- Two of these carry a star tracker on the outside of a satellite's wall and tilt it by 45 degrees.
- Datum: in the part's plane, x along the wall, y = 0 on the wall.
- Wall: M4 threads at x = -25 and x = 30, for screws with 7 mm heads.
- Tracker: its mounting plane rises at 45 degrees toward +x and passes through (0, 25). Two M4 screws enter square to it, 12 mm up and down the slope from that point, through lugs 4 mm thick and 10 mm wide. They reach 8 mm into this part.
- Load: a tracker of 0.33 kg at 20 g, 65 N on the pair.
- The tracker's direction is the satellite's reference, so the angle must not change with time or handling.
- 24 a year, four in each satellite.

With 33 N on each cheek, strength is no issue; a lasting angle is. So the cheek is a solid wedge, milled from 10 mm plate of 6061-T6, with the 45 degree seat and the foot cut from one piece. It weighs about 30 g, and a window would save only a few grams.

The thickness equals the lugs' width. The seat is 48 mm long and holds two M4 threads, 9.5 mm deep, with 3 mm of metal on either side.

The toes are 4 mm thick and have 4.5 mm holes. The heads of their screws stay about 4.5 mm clear of the wedge, which leaves room for a 3.5 mm fillet at each root. The upper edge of the wedge is cut back square to the seat, 7 mm deep, since nothing bears beyond it. The holes in the edges are made in a jig.

The part in FreeCAD (millimetres):

```python
"""Tracker cheek. A wedge on edge: y = 0 stands on the back wall, and two of them carry a star tracker."""

import math

import FreeCAD as App
import Part
from FreeCAD import Vector

PITCH = {2: 0.4, 3: 0.5, 4: 0.7, 5: 0.8, 6: 1, 6.35: 0.907, 8: 1.25, 10: 1}
TAP_DRILL = {2: 1.6, 3: 2.5, 4: 3.3, 5: 4.2, 6: 5, 6.35: 5.5, 8: 6.8, 10: 9}
CLEAR = {2: 2.4, 3: 3.4, 4: 4.5, 5: 5.5, 6: 6.6}
LUG_FILLET = 3.5
CHEEK_T = 10
FOOT_T = 4
TRACKER_RISE = 45
TRACKER_H = 25
TRACKER_SEAT = 48
TRACKER_TOES = (-25, 30)
TRACKER_SCREWS = [(-28, -12), (28, -12), (28, 12), (-28, 12)]


def drill(shape, points, normal, d, depth):
    """Holes that go in against the normal."""
    return shape.cut([Part.makeCylinder(d / 2, depth, point, normal * -1) for point in points])


def tap(shape, points, normal, d, depth):
    """Blind threads, drilled three pitches deeper."""
    shape = drill(shape, points, normal, d, depth)
    return drill(shape, points, normal, TAP_DRILL[d], depth + round(3 * PITCH[d], 1))


def rounded(shape, corners, radius):
    """Rounds the upright edges whose middles are at these corners."""
    edges = [e for e in shape.Edges if any(e.CenterOfMass.distanceToPoint(c) < 1e-3 for c in corners)]
    return shape.makeFillet(radius, edges)


rise = math.radians(TRACKER_RISE)
slope, middle = Vector(math.cos(rise), math.sin(rise), 0), Vector(0, TRACKER_H, 0)
normal = Vector(-slope.y, slope.x, 0)
rear, front = TRACKER_TOES[0] - 5, TRACKER_TOES[1] + 5
low, high = (middle + slope * (s * TRACKER_SEAT / 2) for s in (-1, 1))
back = high - normal * 7
points = [(rear, 0), (front, 0), (front, FOOT_T), (back.x, FOOT_T), (back.x, back.y), (high.x, high.y), (low.x, low.y), (low.x, FOOT_T), (rear, FOOT_T)]
outline = Part.makePolygon([Vector(x, y, -CHEEK_T / 2) for x, y in points + points[:1]])

plate = Part.Face(outline).extrude(Vector(0, 0, CHEEK_T))
plate = rounded(plate, [Vector(back.x, FOOT_T, 0), Vector(low.x, FOOT_T, 0)], LUG_FILLET)
plate = rounded(plate, [back], 2)
plate = drill(plate, [Vector(u, FOOT_T, 0) for u in TRACKER_TOES], Vector(0, 1, 0), CLEAR[4], FOOT_T)
plate = tap(plate, [middle + slope * v for _, v in TRACKER_SCREWS[1:3]], normal, 4, 9.5)

result = plate
Part.show(result)
```
